Inside the hollow clamping beam of a folding machine, four diaphragms, 700 mm apart, keep the front and rear plates at their distance. Take the line of the finger noses as datum, with y up the slope of the beam and depth square to it. The front plate's inner face lies at a depth of 65 mm. The rear plate's inner face is 121 mm deep at y = 365 and diverges at 19°, to 212 mm at y = 630, where a cross plate closes the box. A tool rail laps behind the front plate up to y = 345. Long weld seams run in both corners at the cross plate. The clamping force puts up to 41 kN between the plates at each diaphragm. The need comes to 240 a year.

A flat plate, welded in before the box is closed, does this job. It is laser-cut from 15 mm S355, because the straight edge and the slanted one must each fit their own plate closely over the whole length, and a cut edge needs no further work.

The rib runs from y = 365 to the cross plate at 630, so it stays 20 mm clear of the tool rail's lap. It is 56 mm wide at the front end and 147 mm at the rear.

Less the cut corner, 250 mm of its length bears on the front plate, and 41 kN gives 41,000/(250 × 15) = 11 MPa. The thickness is there for sound fillet welds against much heavier plates, and not for strength.

Both corners at the cross plate are cut off by 15 mm, so that the long seams pass the rib without a break.

CAD program (OpenSCAD, mm):

```openscad
// Beam rib. A diaphragm of the beam's box, its two rear corners cut to pass the long seams.
// Origin on the line of the finger noses: x along the beam, y up its slope, z out of it, so that depths are negative.
// The keel is the rear plate, and the belly is the plate that joins it to the tool rail

$fn = 96;

OPEN_ANGLE = 29;
SLOPE = 48;
FACE = -45;  // fronts of the tool rail and of the face plate, which stands proud of it
FACE_FRONT = -25;
FACE_T = 40;
TOOL_RAIL = [250, 315];
TOOL_RAIL_T = 60;
BELLY_W = 93;
BELLY_LEDGE = 24;
KEEL_T = 60;
BEAM_BACK = [630, 650];
BELLY = [TOOL_RAIL[0] + BELLY_LEDGE, FACE - TOOL_RAIL_T];  // y and z in the beam's frame
KEEL = BELLY + BELLY_W * [cos(SLOPE), -sin(SLOPE)];
KEEL_SLOPE = SLOPE - OPEN_ANGLE;  // with the beam open the keel lies level
BEAM_RIB_T = 15;
BEAM_RIB_FRONT = 365;
COPE = 15;

// Height of the keel's inner face at one y of the beam's frame
function keel_top(y) =
    let (inner = KEEL + KEEL_T * [sin(KEEL_SLOPE), cos(KEEL_SLOPE)])
    inner[1] - (y - inner[0]) * tan(KEEL_SLOPE);

// Between face plate and keel, from one y of the beam's frame to another, the rear corners coped
module box_section(front, rear, cope) {
    top = FACE_FRONT - FACE_T;
    polygon([
        [front, keel_top(front)],
        [rear - cope * cos(KEEL_SLOPE), keel_top(rear) + cope * sin(KEEL_SLOPE)],
        [rear, keel_top(rear) + cope],
        [rear, top - cope],
        [rear - cope, top],
        [front, top]
    ]);
}

rotate([90, 0, 90])
    linear_extrude(BEAM_RIB_T, center = true)
        box_section(BEAM_RIB_FRONT, BEAM_BACK[0], COPE);
```
